A small brushed motor needs its pinion. The shaft is 1.5 mm, h6, and ends 3.35 mm above the motor's face, from which a 5 mm boss stands up 1 mm. The mating wheel has 48 teeth of module 0.3, 20° pressure angle and profile shift −0.5. Its axis is 8.55 mm away; it is 1 mm thick, lies between 2.1 and 3.1 mm above the motor's face, and can rise by another 0.25 mm.

A fixed hood leaves a space 4.2 mm across and 3.6 mm high around the shaft. Stall torque is 14.6 mN·m and speed up to 17,350 rpm, in grease. The motor comes finished, so the pinion goes on by hand at the bench. We need 50,000 a year.

8.55 mm at module 0.3 makes 57 teeth, so 9 are left for the pinion. A shift of +0.5 keeps them from being undercut, and the tips come to 3.54 mm, inside the hood.

Only 0.39 mm of steel is left between the bore and the tooth roots. The bore is 1.48 mm, a press of 0.02 mm, which can stretch it by about 1.4%. That is past yield, so I want a tough steel with no hard case: 42CrMo4, turned, sized in the bore and hobbed. Should tolerances leave only 0.004 mm of press, the joint would still hold about 110 mN·m, seven times stall.

The teeth are 2 mm long. Pressed on so that they end 3.35 mm above the motor's face, they cover the wheel over its whole rise and clear the motor's boss by 0.35 mm.

The part in CadQuery (millimetres):

```python
"""Motor pinion. Its lower end is at z = 0, which lies 1.35 above the motor's face."""

import math
import cadquery as cq

PRESSURE_ANGLE, SHIFT, TOPPING = 20, 0.5, 0.1  # the pinions' tips are turned down to keep a land
THINNING = 0.03
MODULE, TEETH, FACE = 0.3, 9, 2

TIP_R = MODULE * (TEETH / 2 + 1 + SHIFT - TOPPING)
ROOT_R = MODULE * (TEETH / 2 - 1.25 + SHIFT)

MOTOR_SHAFT = 1.5
MOTOR_PINION_BORE = MOTOR_SHAFT - 0.02  # a press fit on the h6 shaft


def polar(r, angle):
    return r * math.cos(angle), r * math.sin(angle)


def teeth():
    """Involute teeth, the first on +X."""
    alpha = math.radians(PRESSURE_ANGLE)
    pitch_r = MODULE * TEETH / 2
    base = pitch_r * math.cos(alpha)
    thickness = MODULE * (math.pi / 2 + 2 * SHIFT * math.tan(alpha)) - THINNING

    def half(r):
        roll = math.acos(min(base / r, 1))
        return thickness / (2 * pitch_r) + math.tan(alpha) - alpha - math.tan(roll) + roll

    foot, step = base, 2 * math.pi / TEETH
    radii = [foot + (TIP_R - foot) * f for f in (0, 0.15, 0.4, 0.7, 1)]
    outline = cq.Workplane("XY").moveTo(*polar(ROOT_R, -half(foot)))
    for k in range(TEETH):
        at = k * step
        outline = (
            outline.lineTo(*polar(foot, at - half(foot)))
            .spline([polar(r, at - half(r)) for r in radii[1:]], includeCurrent=True)
            .threePointArc(polar(TIP_R, at), polar(TIP_R, at + half(TIP_R)))
            .spline([polar(r, at + half(r)) for r in radii[-2::-1]], includeCurrent=True)
            .lineTo(*polar(ROOT_R, at + half(foot)))
            .threePointArc(polar(ROOT_R, at + step / 2), polar(ROOT_R, at + step - half(foot)))
        )
    return outline.close()


result = (
    teeth()
    .extrude(FACE)
    .faces(">Z")
    .workplane(origin=(0, 0, 0))
    .hole(MOTOR_PINION_BORE)
)
```
